Two of these cores sit end to end on a servo motor's shaft and carry its magnets; the year's need is 10,000.

Each core is 32 long and carries ten arc magnets, 3 thick in the middle, with an inner radius of 23.3. They are glued on with gaps of 1.6 between neighbours, and a binding is wound over them later. The core also carries the magnets' flux from pole to pole.

The shaft's seat is 25.03 across. One straight key, 8 wide, runs through both cores, and its top stands 15.5 from the axis. To calm cogging, the poles of one core must stand 3° round from those of the other. Both cores should be the same piece.

Together they pass 13.7 N m, reversing, without backlash.

The outline is constant, has small ribs and a keyway, and must conduct flux. Pressing and sintering steel gives all of that in one stroke, and only the bore needs grinding.

The body is 46.6 across, to suit the magnets. Ten ribs, 1.5 wide and 0.6 high, stand in the gaps and space the magnets with 0.05 on each side.

The poles lie 1.5° off the keyway. Turn the second core over and its poles lie 1.5° off the other way, which makes the 3° with one die and one straight key.

The keyway stays as sintered, 8.2 wide, so the key cannot stop backlash. The 25.00 bore does: its 0.03 press fit carries the torque by friction. At assembly both cores are held against the same flank of the key, so its play does not upset the offset. A 0.5 lead-in at each end helps the core on either way round.

CAD program (build123d, mm):

```python
"""Rotor core."""

from build123d import *

LEAD_IN = 0.5
SHEETS = 128
SHEET_T = 0.5
STACK_Z = 47
STACK = SHEETS * SHEET_T
STACK_MID = STACK_Z + STACK / 2
POLES, SKEW, ROW = 10, 3, STACK / 2
FIRST_POLE = 90 + SKEW / 2
CORE_D, CORE_BORE = 46.6, 25
MAGNET_GAP = 1.6
MAGNET_RIB_H = 0.6
ROTOR_KEY, ROTOR_KEY_DEPTH = (8, 7, 56), 4  # DIN 6885 A
HUB_KEY, HUB_KEY_DEPTH, KEY_TOP_PLAY = (6, 6, 14), 3.5, 0.3  # DIN 6885 A
KEY_SIDE_PLAY = 0.1  # the hubs' keyways stay as sintered, wider than DIN 6885 D10; their press fits take the torque without backlash
BRAKE_HUB_BORE = 22
BRAKE_HUB_L = 17
BRAKE_HUB_Z = 118
KEYWAYS = [(ROTOR_KEY, CORE_BORE / 2 - ROTOR_KEY_DEPTH, STACK_MID),  # key, floor, middle
           (HUB_KEY, BRAKE_HUB_BORE / 2 - HUB_KEY_DEPTH, BRAKE_HUB_Z + BRAKE_HUB_L / 2)]


def half_section(*points):
    """Points (radius, z), as a sketch to revolve about Z."""
    with BuildSketch(Plane.XZ) as section:
        with BuildLine():
            Polyline(*points, close=True)
        make_face()
    return section.sketch


def keyed_outline(bore, keyway):
    """A bore with a DIN 6885 keyway toward +Y."""
    (width, height, _), floor, _ = keyway
    with BuildSketch() as outline:
        Circle(bore / 2)
        RectangleRounded(width + 2 * KEY_SIDE_PLAY, floor + height + KEY_TOP_PLAY, 0.3, align=(Align.CENTER, Align.MIN))
    return outline.sketch


def keyed_bore(bore, length, keyway, stock):
    """The same with a lead-in at each end; stock is what the bore keeps for grinding."""
    r, c = bore / 2, LEAD_IN
    with BuildPart() as tool:
        extrude(keyed_outline(bore - 2 * stock, keyway), length)
        for end, inward in ((0, c), (length, length - c)):
            revolve(half_section((0, end), (r + c, end), (r + 0.1, inward), (0, inward)), Axis.Z)
    return tool.part


def core_outline():
    """Ribs place the magnets. The poles lie half the skew off the keyway, and the second core is turned over."""
    with BuildSketch() as outline:
        Circle(CORE_D / 2)
        with PolarLocations(CORE_D / 2, POLES, FIRST_POLE + 180 / POLES):
            RectangleRounded(2 * MAGNET_RIB_H, MAGNET_GAP - 0.1, 0.3)
    return outline.sketch


stock = 0

with BuildPart() as core:
    extrude(core_outline(), ROW)
    add(keyed_bore(CORE_BORE, ROW, KEYWAYS[0], stock), mode=Mode.SUBTRACT)

result = core.part
```
